At the front end of a servo motor's stator, twelve coils turn round the steel teeth and need an insulating support. Heights are from the stack's end face, radii from the shaft axis.

- Teeth: twelve, 5.4 mm wide, 30° apart, from the 36 mm bore to the yoke at radius 32.5 mm. Their tips widen inside 19.7 mm.
- Coils: 66 turns of 0.6 mm wire, needle-wound under tension between radii 20.4 and 32.1 mm. They build up 4.2 mm at the outside and 1.5 mm at the inner end.
- The stack has four 2 mm holes at radius 34.3 mm, in line with teeth 90° apart.
- The frame's bore is 73 mm. The flange leaves 7.5 mm of height.
- The rotor, 35 mm across, passes through.
- 400 V supply, 130 °C, potted in epoxy. 20,000 a year.

One moulding replaces twelve loose supports. PBT with 30% glass, V0 grade, stays stiff under wire tension and insulates.

Each tooth gets a cap 2.2 mm high, with 0.8 mm radii where the wire turns. Behind the coils a ring 6.4 mm high, equal to cap plus full coil build, stops the outer turns. It is 72 mm across, clear of the 73 mm bore, and stays 1.1 mm below the flange.

At the inner end the coil builds only 1.5 mm, to a height of 3.7 mm, so 4.4 mm fingers on the tooth tips are enough. They begin at radius 18.1 mm, just outside the steel bore, and leave the rotor's way open.

Four tapered pegs, 2.5 mm long, enter the stack's holes and set the caps on the teeth. The mould parts on the stack face. Ring and fingers draft away from it on one side and the pegs on the other, so it needs no slides.

The part in CadQuery (millimetres):

```python
"""Front insulator."""

import math
import cadquery as cq

SLOTS = 12
STATOR_BORE = 36
TOOTH_W = 5.4
SHOE_R = 19.7
YOKE_R = 32.5
PEG_R = 34.3
PEG_D = 2
PEG_L = 2.5
SLOT_ANGLE = 360 / SLOTS
WINDING_IN = 20.4
COIL_BUILD = 4.2
CAP_H, CAP_R, FINGER_H = 2.2, 0.8, 4.4  # the end insulators, over each tooth
FRONT_RING_D = 72


def polar(radius, angle):
    return radius * math.cos(math.radians(angle)), radius * math.sin(math.radians(angle))


TOOTH_ANGLES = [(k + 0.5) * SLOT_ANGLE for k in range(SLOTS)]
PEG_HOLES = [polar(PEG_R, a) for a in TOOTH_ANGLES[1::3]]


def mirrored(half):
    """An outline from its half on one side of x."""
    return [*half, *[(x, -y) for x, y in half[::-1]]]


def drafted_cone(radius, height, angle, direction):
    """A round boss from z = 0, narrowing along the direction by the draft angle."""
    end_radius = radius - height * math.tan(math.radians(angle))
    return cq.Solid.makeCone(radius, end_radius, height, cq.Vector(0, 0, 0), cq.Vector(*direction))


def end_insulator(outside, height):
    """A ring on the yoke, a rounded cap on each tooth and a finger on each shoe; z = 0 lies on the stack."""
    # the opening is widest at the top of the ring, with a flat facing each tooth
    top_flat_r = YOKE_R + height * math.tan(math.radians(0.7))
    opening = (
        cq.Workplane(cq.Plane((0, 0, height), (1, 0, 0), (0, 0, -1)))
        .polygon(SLOTS, 2 * top_flat_r / math.cos(math.pi / SLOTS))
        .extrude(height, taper=0.7)
    )
    body = cq.Workplane(obj=drafted_cone(outside / 2, height, 0.7, (0, 0, 1))).cut(opening)

    half, bore = TOOTH_W / 2, STATOR_BORE / 2 + 0.1
    cap = (
        cq.Workplane("YZ", origin=(SHOE_R, 0, 0))
        .center(0, CAP_H / 2)
        .rect(TOOTH_W, CAP_H)
        .extrude(YOKE_R + 1 - SHOE_R)
        .edges("|X and >Z")
        .fillet(CAP_R)
    )
    # the finger is a wide head on the shoe, its flanks running on into a straight stem
    head = mirrored([(bore, half + 0.5), (SHOE_R - 0.7, half + 0.5), (SHOE_R + 0.35, half - 0.25)])
    stem = mirrored([(SHOE_R - 0.7, half), (WINDING_IN - 0.1, half)])
    finger = (
        cq.Workplane("XY").polyline(head).close().extrude(FINGER_H, taper=0.6)
        .union(cq.Workplane("XY").polyline(stem).close().extrude(FINGER_H, taper=0.6))
    )
    tooth = cap.union(finger)
    for angle in TOOTH_ANGLES:
        body = body.union(tooth.rotate((0, 0, 0), (0, 0, 1), angle))

    peg = drafted_cone((PEG_D - 0.1) / 2, PEG_L, 5, (0, 0, -1))
    pegs = cq.Workplane("XY").pushPoints(PEG_HOLES).eachpoint(lambda loc: peg.moved(loc))
    return body.union(pegs)


result = end_insulator(FRONT_RING_D, CAP_H + COIL_BUILD)
```
